In a pipetting head, half a turn of this part pushes two sprung levers open, the jaw before the clamp.

Datum: a bracket's face, with distances along the motor's axis.
- Motor shaft: 5 mm with a flat, ending at 13.7 mm; 900 N mm.
- Stop pin: 2.5 mm in diameter, 5.2 mm off the axis, standing 2.1 mm out of the bracket, a quarter turn from the side where both levers' faces lie.
- Ball bearing, 7 mm bore, from 21.2 to 26.2 mm.
- Acetal jaw roller: bore 14.03, outside 19, from 3.5 to 8.5 mm. Acetal clamp roller: bore 10.03, outside 13, from 8.7 to 21.1 mm. Both run on this part.
- The jaw's face spans 0.5 to 8.5 mm and rests 9.0 mm from the axis; push it to at least 10.5. The clamp's spans 9.3 to 21.1 mm and rests at 7.2; push it to at least 7.7. At rest, both rollers stand clear by 0.5 mm or more.
- Loads across the axis: 55 N from the jaw, 170 N from the clamp.
- No oil. 150 a year.

An eccentric with two roller seats does both jobs. A throw of 1.5 mm leaves gaps of 1.0 mm to the jaw and 2.2 mm to the clamp at rest, so the jaw moves first. Half a turn later the faces stand at 11.0 and 8.0 mm. Much more throw would break the clamp seat into the shaft's bore, where about 1 mm of wall is left.

Free-cutting brass turns cleanly and runs dry against acetal. Collar and seats (13.95 and 9.95 mm) are turned on one axis; bore, spigot and stop slot are then milled 1.5 mm off it. The 18.5 mm collar keeps the jaw roller off the bracket, yet is smaller than the roller, so the jaw never rubs on it. On the roller's other side the clamp's flank, at 9.3 mm, keeps it on its seat.

A 6.995 mm spigot runs in the ball bearing, which takes most of the clamp's 170 N off the motor shaft. The curved slot, 2 mm deep, stops on the pin after half a turn. An M3 set screw bears on the shaft's flat, sunk below the jaw roller's seat.

The model, in build123d:

```python
"""Cam. Its foot, at z = 0, stands 0.5 mm off the bracket's face, and z runs away from the bracket. At rest +x points away from the levers' faces."""

from build123d import *

FRONT = (1, 0, 0)
CUT = Mode.SUBTRACT
CAM_THROW = 1.5
CAM_D, CAM_LOBES, CAM_L, CAM_SLOT_R = (18.5, 13.95, 9.95), (2.8, 8, 20), 26, 5.2  # collar and roller seats, and where they end
CAM_SCREW = sum(CAM_LOBES[:2]) / 2


def seat(point, way, x_dir=None):
    """A place at point whose z axis points along way."""
    return Location(Plane(point, x_dir=x_dir, z_dir=way))


ORIGIN = Location()


def rod(d, z0, z1, places=(ORIGIN,), mode=Mode.ADD):
    with Locations(*[p * Pos(0, 0, (z0 + z1) / 2) for p in places]):
        Cylinder(d / 2, abs(z1 - z0), mode=mode)


def bore(d, z0, z1, places=(ORIGIN,)):
    rod(d, z0, z1, places, CUT)


with BuildPart() as p:
    for d, length in zip(CAM_D, CAM_LOBES):
        rod(d, 0, length, [Pos(CAM_THROW, 0, 0)])
    rod(6.995, 0, CAM_L)  # spigot for the ball bearing
    bore(5.01, 0, CAM_L)
    with BuildSketch():
        SlotArc(Edge.make_circle(CAM_SLOT_R, start_angle=93, end_angle=267), 3.1)  # half a turn between its stops
    extrude(amount=2, mode=CUT)
    bore(3, 0, 11, [seat((0, 0, CAM_SCREW), FRONT)])

result = p.part
```
